This shield closes a servo motor's rear and carries bearing, brake and encoder. Datum: joint face on the axis, depths rearward; x right seen from the shaft end, y up.

- Housing: bore 121, 7 deep; M6 threads at (35, 58.5) and quarter turns; 3 mm dowel, 4 proud, at (38, 51.3).
- Bearing 47 x 14 from depth 19, floating on a 2.2 mm wave washer; its 28.6 mm inner ring turns.
- Brake: 113 outside, 58 bore, seat at 28.5, 16 N m; M4 from behind on a 106 circle at 30°, 150°, 270°; 3 mm pin at (0, -39.5).
- Encoder: face at 39, M3 at (±26.3, 0).
- Encoder cover: face at 36, 82 round with a 40 wide neck to y 50; pilot 59 x 3; M3 on a 72 circle at 45°.
- Lead lid: 40 x 24 at y 68.6, depth 14.5; M3 at 33 x 17.4; brake plug passes below.
- IP67, with cover and lid each on a gasket squeezed to 0.4; 12,000 yearly.

So many seats at different depths suit an A380 die casting, parted at the joint face. One slide forms the 20 x 16 mm opening for the brake plug.

The bearing stands in a 58 mm hub that also pilots the brake, so the two share their length. The seat is 0.02 mm over the ring, which lets it float; an O-ring groove round its middle stops creep. The 30 mm shaft hole clears the turning inner ring.

The floor behind the brake is 4.5 mm thick. Ring bosses on it surround the three brake screws and their sealing washers. The spigot has a groove that leaves 1.15 mm for a 1.5 mm O-ring, a squeeze of 23 %. It centres the shield, so the dowel hole is opened to 3.3 mm and only clocks it.

Four 8 mm ears take the M6 screws, with scallops behind them for heads and key. Bearing seat, spigot, pads and pilot are machined; the fins stay as cast.

The part in build123d (millimetres):

```python
"""Rear shield.

z = 0 on the joint face and z runs forward, so depths are negative.
SEAM, REAR_BEARING_Z, CREEP_RING_Z and WAVE_FLOOR count from the motor's mounting face, 186 ahead of the joint face.
"""

import math
from build123d import *

FRAME = 130
HALF = FRAME / 2
FLANGE_T = 10
STOCK = 0.5
CAST_FILLET = 0.8
DRAFT_OUT, DRAFT_IN = 1.5, 3  # on short walls
DRAFT_LONG_OUT, DRAFT_LONG_IN = 0.85, 1.7  # on walls over 30 deep
DRAFT_SHUT = 3.5  # where one half of a die shuts on the other
LEAD_IN = 0.5
SLIP = 0.08  # taken off a spigot
CLEAR = {3: 3.4, 4: 4.5, 6: 6.6}
PITCH = {3: 0.5, 4: 0.7, 5: 0.8, 6: 1, 8: 1.25}
DRILL_POINT = 140
LEAD_PIN_D, LEAD_PIN_L = 2.7, 7.5  # cored leads of the M3 holes
HOUSING_L, BODY_D = 176, 129.5
FIN_FIRST = 21
FIN_PITCH = 6.4
FINS = 4
FIN_TIP_R = 0.7
CAST_FIN_T = 2.5
FIN_PLACES = [-FIN_FIRST - k * FIN_PITCH for k in range(FINS)]
LUG_W = 12
TIE_AT = (35, 58.5)  # the M6 screws in the lugs
REAR_REGISTER = 121
SPIGOT_L = 6
DOWEL_D = 3
DOWEL_L = 8
REAR_DOWEL = (38, 51.3)
DOWEL_HOLE = 3.3  # the spigot centres the shield, and the dowel only clocks it
BRAKE_PIN = (0, -39.5)
BRAKE_PIN_DEPTH = 3.5
CORD_GROOVE_W = 2
CORD_GROOVE_DEPTH = 1.15
SEAM = -FLANGE_T - HOUSING_L
SHIELD_L, SHIELD_WALL, SHIELD_BORE = 33, 4.5, 117
EAR_T = 8
SCALLOP_R, SCALLOP_AT = 13, (39.3, 62.9)
FLAT_SETBACK = 1
PAD_H, PAD_D = 3, 83
COVER_PILOT_D, COVER_PILOT_H = 59, 3
REAR_HUB_D, REAR_HUB_END, SHAFT_HOLE = 58, -18, 30  # the hole clears the bearing's inner ring
BRAKE_CIRCLE, BRAKE_SCREW_FIRST = 106, 30
BOSS_D, BOSS_BORE, BOSS_H, FOOT_BLEND = 15.5, 10.5, 4, 1
LID_AT, LID_PAD_TOP = -14.5, 68.6
LEAD_POCKET = (20, 16, 3)  # across, along, corner radius
PAD_CORE, PAD_CORE_X, PAD_CORE_DEPTH = (5, 11, 1.5), 15, 9  # blind pockets beside it
FLAT_CORE_W, FLAT_CORE_X, FLAT_CORE_Y, FLAT_CORE_L = 9, 14.5, -61, 29  # reliefs in the flat bottom
PAD_RECESS, PAD_BOSS_D = 3.5, 8  # under the cover
PAD_FACE = -SHIELD_L - PAD_H
ENCODER_FACE = PAD_FACE - COVER_PILOT_H
BRAKE_FACE = -SHIELD_L + SHIELD_WALL
SEALING_BAND = 4
COVER_FOOT_D = 82
NECK_W, NECK_TOP, NECK_BLEND = 40, 50, 1.5
COVER_CIRCLE = 72
LID_W = 40
LID_L = 24
LID_SCREWS = (33, 17.4)
REAR_BEARING = (20, 47, 14)
REAR_BEARING_Z = SEAM + REAR_HUB_END - 1
WAVE = (39.2, 46.6, 0.7, 2.2)  # inside, outside, sheet, working height
CREEP_RING_Z = REAR_BEARING_Z - REAR_BEARING[2] / 2  # an O-ring here centres the floating outer ring and keeps it from creeping
WAVE_FLOOR = REAR_BEARING_Z - REAR_BEARING[2] - WAVE[3]
BRAKE_D = 113
WING_AT = 26.3
ON_BASE = (Align.CENTER, Align.CENTER, Align.MIN)
HANGING = (Align.CENTER, Align.CENTER, Align.MAX)


def lean(depth, angle):
    """What a wall of that draft gains or loses over a depth."""
    return depth * math.tan(math.radians(angle))


def polar(radius, angle):
    return radius * math.cos(math.radians(angle)), radius * math.sin(math.radians(angle))


def quarters(x, y):
    return [(x, y), (-y, x), (-x, -y), (y, -x)]


def corners(across, along):
    return [(sx * across / 2, sy * along / 2) for sx, sy in ((-1, -1), (1, -1), (1, 1), (-1, 1))]


def facing_up(y, z=0):
    """A level plane above the axis; its own y runs rearward."""
    return Plane(origin=(0, y, z), x_dir=(1, 0, 0), z_dir=(0, 1, 0))


def half_section(*points):
    """A closed (radius, z) outline to revolve; a third number rounds that corner."""
    with BuildSketch(Plane.XZ) as section:
        with BuildLine():
            Polyline(*[point[:2] for point in points], close=True)
        make_face()
        for r, z, radius in (point for point in points if len(point) == 3):
            fillet(section.vertices().sort_by_distance((r, z, 0))[0], radius)
    return section.sketch


def hanging(outline, top, bottom, angle):
    """An outline drawn down from z = top to bottom, leaning inward by its draft."""
    with BuildPart() as wall:
        extrude(outline, amount=top - bottom, dir=(0, 0, 1), taper=angle)
    return wall.part.mirror(Plane.XY.offset(top / 2))


def slab(width, top, depth, radius=0, x=0):
    """A rectangle whose upper side lies at y = top."""
    with BuildSketch() as outline:
        with Locations((x, top - depth / 2)):
            RectangleRounded(width, depth, radius) if radius else Rectangle(width, depth)
    return outline.sketch


def drill_depth(size, thread_depth):
    return thread_depth + 1.6 * PITCH[size]


def tapped(size, depth):
    """The room of a blind tapped hole, downward from z = 0."""
    core, deep = (size - PITCH[size]) / 2, drill_depth(size, depth)
    with BuildPart() as hole:
        revolve(half_section((0, 0), (size / 2, 0), (size / 2, -depth), (core, -depth), (core, -deep), (0, -deep - lean(core, 90 - DRILL_POINT / 2))), Axis.Z)
    return hole.part


def cored_lead(depth, mouth=LEAD_PIN_D, draft=2):
    """The tapered pin of a die that leads a drill, downward from z = 0."""
    with BuildPart() as pin:
        Cone(mouth / 2 - lean(depth, draft), mouth / 2, depth, align=HANGING)
    return pin.part


def spigot_outline(register, face, way):
    """(radius, z) from a shield's joint face out along its spigot, with the O-ring groove."""
    r, floor = (register - SLIP) / 2, register / 2 - CORD_GROOVE_DEPTH
    near, far = (SPIGOT_L - CORD_GROOVE_W) / 2, (SPIGOT_L + CORD_GROOVE_W) / 2
    steps = [(r, 0), (r, near), (floor, near), (floor, far), (r, far), (r, SPIGOT_L - LEAD_IN), (r - LEAD_IN, SPIGOT_L)]
    return [(radius, face + way * z) for radius, z in steps]


TIES = quarters(*TIE_AT)
BRAKE_SCREWS = [polar(BRAKE_CIRCLE / 2, BRAKE_SCREW_FIRST + 120 * k) for k in range(3)]
COVER_SCREWS = quarters(*polar(COVER_CIRCLE / 2, 45))
WING_SCREWS = [(-WING_AT, 0), (WING_AT, 0)]
COVER_THREAD_DEPTH, WING_THREAD_DEPTH, LID_THREAD_DEPTH = 5.4, 6, 7


def keyhole(diameter, width, top, waist=0):
    with BuildSketch() as outline:
        Circle(diameter / 2)
        with Locations((0, top)):
            Rectangle(width, top, align=(Align.CENTER, Align.MAX))
        if waist:
            fillet(outline.vertices().group_by(Axis.Y)[-2], waist)
        fillet(outline.vertices().group_by(Axis.Y)[-1], 1)
    return outline.sketch


def cover_opening():
    """What lies inside the cover's sealing band."""
    return keyhole(COVER_FOOT_D - 2 * SEALING_BAND, NECK_W - 2 * SEALING_BAND, NECK_TOP - SEALING_BAND)


def lead_pocket(height=LID_PAD_TOP + 2):
    """What the slide forms: the opening over the brake's plug, two pockets that thin the pad, and leads for the screws."""
    across, along, radius = LEAD_POCKET
    with BuildPart() as pocket:
        with BuildSketch(facing_up(SHIELD_BORE / 2 - 4, LID_AT)):
            RectangleRounded(across - 1, along - 1, radius)
        extrude(amount=height - SHIELD_BORE / 2 + 4, taper=-2)
        with BuildSketch(facing_up(LID_PAD_TOP + 2 * STOCK, LID_AT)):
            with Locations((-PAD_CORE_X, 0), (PAD_CORE_X, 0)):
                RectangleRounded(*PAD_CORE)
        extrude(amount=-PAD_CORE_DEPTH, taper=DRAFT_IN)
        with Locations(facing_up(LID_PAD_TOP + 2 * STOCK, LID_AT)):
            with Locations(*corners(*LID_SCREWS)):
                add(cored_lead(LEAD_PIN_L))
    return pocket.part


def flat_reliefs(stock=STOCK):
    """Two tongues of the die that thin the flat bottom; their sides and backs shut on the other half."""
    with BuildPart() as reliefs:
        for z in (stock, -FLAT_CORE_L):
            floor, side = lean(stock - z, DRAFT_LONG_IN), lean(stock - z, DRAFT_SHUT)
            with BuildSketch(Plane.XY.offset(z)):
                add(slab(FLAT_CORE_W - 2 * side, FLAT_CORE_Y - floor, 10 - floor - side, 2 - floor, FLAT_CORE_X))
        loft(ruled=True)
        mirror(about=Plane.YZ)
    return reliefs.part


def cast_fins(stock):
    """One side's fins on the rear shield: a block with round-bottomed grooves, and the single fin."""
    inset = lean(SHIELD_L + stock, DRAFT_LONG_OUT)
    gap = FIN_PITCH - CAST_FIN_T + 2 * inset
    with BuildPart() as fins:
        add(hanging(slab((FINS - 1) * FIN_PITCH + CAST_FIN_T, HALF, 20, FIN_TIP_R, sum(FIN_PLACES) / FINS), stock, -SHIELD_L, DRAFT_LONG_OUT))
        for x in FIN_PLACES[:-1]:
            middle = x - FIN_PITCH / 2
            centre = math.sqrt((BODY_D / 2 + gap / 2 - inset + 0.1) ** 2 - middle**2)
            with BuildSketch(Plane.XY.offset(-SHIELD_L)):
                with Locations((middle, centre + 10)):
                    SlotCenterToCenter(20, gap, rotation=90)
            extrude(amount=SHIELD_L + stock, taper=DRAFT_LONG_OUT, mode=Mode.SUBTRACT)
        add(hanging(slab(CAST_FIN_T, HALF, 8, FIN_TIP_R, FIN_FIRST), stock, -SHIELD_L, DRAFT_LONG_OUT))
    return fins.part


def shield_casting(stock=STOCK):
    """The rear shield as it leaves the die, which parts at the joint face."""
    inset = lean(SHIELD_L, DRAFT_LONG_OUT)
    with BuildPart() as casting:
        revolve(half_section((0, stock), (BODY_D / 2, stock), (BODY_D / 2 - inset, -SHIELD_L), (0, -SHIELD_L)), Axis.Z)
        fillet(casting.edges().group_by(Axis.Z)[0], 0.8)
        # the cover's pad, and ring bosses round the brake screws, blended into the rear face
        add(hanging(keyhole(PAD_D + 0.6, NECK_W + 0.6, NECK_TOP + 0.3, NECK_BLEND), -SHIELD_L, PAD_FACE - stock, 5))
        with Locations(*[(x, y, -SHIELD_L) for x, y in BRAKE_SCREWS]):
            Cone(BOSS_D / 2 - lean(BOSS_H, 5), BOSS_D / 2, BOSS_H, align=HANGING)
        rear_face = casting.faces().filter_by_position(Axis.Z, -SHIELD_L - 0.01, -SHIELD_L + 0.01)[0]
        fillet([edge for foot in rear_face.inner_wires() for edge in foot.edges()], FOOT_BLEND)
        with PolarLocations(0, 4):
            add(cast_fins(stock))
        with Locations(*[(x, y, -EAR_T) for x, y in quarters(*SCALLOP_AT)]):
            Cone(SCALLOP_R + inset, SCALLOP_R, SHIELD_L - EAR_T + 1, align=HANGING, mode=Mode.SUBTRACT)
        with PolarLocations(0, 4):
            add(hanging(slab(LUG_W, HALF, 19, FIN_TIP_R, TIE_AT[0]), stock, -EAR_T, DRAFT_OUT))
        # flat top and bottom, and the lid's pad
        add(hanging(slab(2 * FIN_FIRST + 1, HALF, FRAME), stock, FLAT_SETBACK - SHIELD_L, DRAFT_LONG_OUT))
        add(flat_reliefs(stock), mode=Mode.SUBTRACT)
        add(hanging(slab(LID_W + 0.2, LID_PAD_TOP + 1.6 * stock, 10), stock, LID_AT - LID_L / 2, DRAFT_LONG_OUT))
        # the pad's recess and pilot, and the bosses' bores
        with BuildSketch(Plane.XY.offset(PAD_FACE - stock)):
            add(cover_opening())
        extrude(amount=PAD_RECESS, taper=5, mode=Mode.SUBTRACT)
        with Locations(*[(x, y, PAD_FACE - stock) for x, y in COVER_SCREWS]):
            Cone(PAD_BOSS_D / 2, PAD_BOSS_D / 2 + lean(PAD_RECESS, 5), PAD_RECESS, align=ON_BASE)
        pilot, crown, floor = COVER_PILOT_D / 2 + stock, ENCODER_FACE - stock, PAD_FACE - stock + PAD_RECESS
        revolve(half_section((0, crown), (pilot, crown), (pilot + lean(floor - crown, DRAFT_IN), floor, CAST_FILLET), (pilot + 2, floor), (pilot + 2, floor + 1), (0, floor + 1)), Axis.Z)
        with Locations(*[(x, y, -SHIELD_L) for x, y in BRAKE_SCREWS]):
            Cone(BOSS_BORE / 2 + lean(BOSS_H, 5), BOSS_BORE / 2, BOSS_H, align=HANGING, mode=Mode.SUBTRACT)
        # spigot, brake room and bearing hub
        spigot, end, floor = REAR_REGISTER / 2 + stock, SPIGOT_L + stock, BRAKE_FACE + stock
        revolve(half_section((0, 0), (spigot + 1.2, 0), (spigot + 1.2, stock), (spigot + lean(SPIGOT_L, DRAFT_IN), stock, CAST_FILLET), (spigot, end), (0, end)), Axis.Z)
        wall, hub, seat = SHIELD_BORE / 2 - 0.3, REAR_HUB_D / 2 + stock, REAR_BEARING[1] / 2 - stock
        hub_end, seat_floor = REAR_HUB_END + stock, WAVE_FLOOR - SEAM + stock
        revolve(half_section((0, end), (wall, end), (wall - lean(end - floor, DRAFT_LONG_IN), floor, CAST_FILLET), (hub + lean(hub_end - floor, DRAFT_IN), floor, CAST_FILLET),
                             (hub, hub_end), (seat, hub_end), (seat - lean(hub_end - seat_floor, 2), seat_floor, CAST_FILLET), (0, seat_floor)), Axis.Z, mode=Mode.SUBTRACT)
    return casting.part


def shield_inside():
    """(radius, z) of the turned faces inside the rear shield, from the shaft's hole outward."""
    seat, hub, floor = (REAR_BEARING[1] + 0.02) / 2, (REAR_HUB_D - SLIP) / 2, WAVE_FLOOR - SEAM
    return [(SHAFT_HOLE / 2, ENCODER_FACE - 1), (SHAFT_HOLE / 2, floor), (seat, floor), (seat, REAR_HUB_END - LEAD_IN), (seat + LEAD_IN, REAR_HUB_END),
            (hub - LEAD_IN, REAR_HUB_END), (hub, REAR_HUB_END - LEAD_IN), (hub, BRAKE_FACE), (BRAKE_D / 2 + 0.4, BRAKE_FACE), (BRAKE_D / 2 + 0.4, SPIGOT_L)]


pilot = (COVER_PILOT_D - 0.1) / 2
with BuildPart() as shield:
    add(shield_casting())
    add(lead_pocket(), mode=Mode.SUBTRACT)
    revolve(half_section((0, ENCODER_FACE - 1), *shield_inside(), *spigot_outline(REAR_REGISTER, 0, 1)[::-1], (FRAME, 0), (FRAME, 10), (0, 10)), Axis.Z, mode=Mode.SUBTRACT)
    with Locations((0, 0, CREEP_RING_Z - SEAM)):
        Cylinder(REAR_BEARING[1] / 2 + CORD_GROOVE_DEPTH, CORD_GROOVE_W, mode=Mode.SUBTRACT)
    # the cover's pad and pilot are faced
    extrude(Pos(0, 0, PAD_FACE) * keyhole(PAD_D + 2, NECK_W + 2, NECK_TOP + 1), amount=COVER_PILOT_H + 1, dir=(0, 0, -1), mode=Mode.SUBTRACT)
    revolve(half_section((SHAFT_HOLE / 2, PAD_FACE), (pilot, PAD_FACE), (pilot, ENCODER_FACE + LEAD_IN), (pilot - LEAD_IN, ENCODER_FACE), (SHAFT_HOLE / 2, ENCODER_FACE)), Axis.Z)
    with Locations(*TIES):
        Hole(CLEAR[6] / 2)
    with Locations(*BRAKE_SCREWS):
        Hole(CLEAR[4] / 2)
    with Locations(REAR_DOWEL):
        Cylinder(DOWEL_HOLE / 2, DOWEL_L / 2 + 1, align=HANGING, mode=Mode.SUBTRACT)
    with Locations((*BRAKE_PIN, BRAKE_FACE)):
        Cylinder(DOWEL_D / 2, BRAKE_PIN_DEPTH, align=HANGING, mode=Mode.SUBTRACT)
    with Locations(*[Location((x, y, PAD_FACE), (180, 0, 0)) for x, y in COVER_SCREWS]):
        add(tapped(3, COVER_THREAD_DEPTH), mode=Mode.SUBTRACT)
    with Locations(*[Location((x, y, ENCODER_FACE), (180, 0, 0)) for x, y in WING_SCREWS]):
        add(tapped(3, WING_THREAD_DEPTH), mode=Mode.SUBTRACT)
    # the lid's pad is faced, and cut back from the joint
    with Locations(facing_up(LID_PAD_TOP, LID_AT)):
        Box(LID_W + 2, 2 * LID_L, 3, align=ON_BASE, mode=Mode.SUBTRACT)
        with Locations(*corners(*LID_SCREWS)):
            add(tapped(3, LID_THREAD_DEPTH), mode=Mode.SUBTRACT)
    with Locations((0, HALF + 0.1, LID_AT + LID_L / 2)):
        Box(LID_W + 2, 10, 10, align=(Align.CENTER, Align.MIN, Align.MIN), mode=Mode.SUBTRACT)

result = shield.part
```
